A folding arm is latched by a roller that pulls on a hardened steel catch. The catch is screwed to a flat face on an aluminium hook. How tight the latch closes depends on how far the catch stands off that face, and milling tolerances make this differ from arm to arm. We need a part that sets it at assembly, with the catch's screws slackened but not taken out.

Measure from the hook's free tip. The flat is 20 mm high and 14.5 mm long; there a fillet begins. Two M3 screws pass through it 13 mm from the tip, 5 mm above and below the middle. Access is from the tip only. The nominal gap is 0.3 mm, to be adjusted in steps of 0.05 mm.

In flight the catch presses on the hook with up to 9 kN, outdoors and in rain. Six arms an aircraft make 480 a year.

Shim stock comes in close thickness steps, so the adjustment is bought with the sheet. I use stainless 304, nominally 0.3 mm, laser-cut and tumbled, because a burr would spoil a 0.05 mm step.

The shim covers the whole flat, 14.5 x 20 mm, and ends where the fillet begins; any longer and it would ride up on the radius. Two slots, 3.4 mm wide, open toward the fillet, so it slides in from the tip and passes round the slackened screws.

The slots take little of the face. About 270 mm² remain, so 9 kN presses with 33 MPa, which neither shim nor aluminium notices. The fitter tries thicknesses until the lever snaps over and draws the joint together.

The part in CadQuery (millimetres):

```python
"""Catch shim. Slides in behind the slackened catch. Chosen in steps of 0.05 until the lever snaps over and draws the joint faces together.
Drawn flat, with x counted from the axis of the arm's tube: the hook's tip is at x = -53, the fillet begins at x = -38.5, and y = 0 is the middle of the flat's height."""

import cadquery as cq

CLEAR = {3: 3.4, 4: 4.5, 5: 5.5, 6: 6.6, 8: 9, 10: 10.5}
SIDES = (1, -1)
FLANK = 30
BLEND = 8.5                       # inside corners, for a 16 mm cutter
LATCH_HALF = 10
CATCH_TIP = -53
CATCH_SCREW_Y = -40
CATCH_SCREW_Z = 5
CATCH_SHIM = 0.3

CATCH_KNEE = -FLANK - BLEND
CATCH_SCREWS = [(CATCH_SCREW_Y, s * CATCH_SCREW_Z) for s in SIDES]

result = (
    cq.Workplane("XY")
    .moveTo((CATCH_TIP + CATCH_KNEE) / 2, 0)
    .rect(CATCH_KNEE - CATCH_TIP, 2 * LATCH_HALF)
    .extrude(CATCH_SHIM)
    .pushPoints([(y + 3, z) for y, z in CATCH_SCREWS])
    .slot2D(6 + CLEAR[3], CLEAR[3])
    .cutBlind(CATCH_SHIM)
)
```
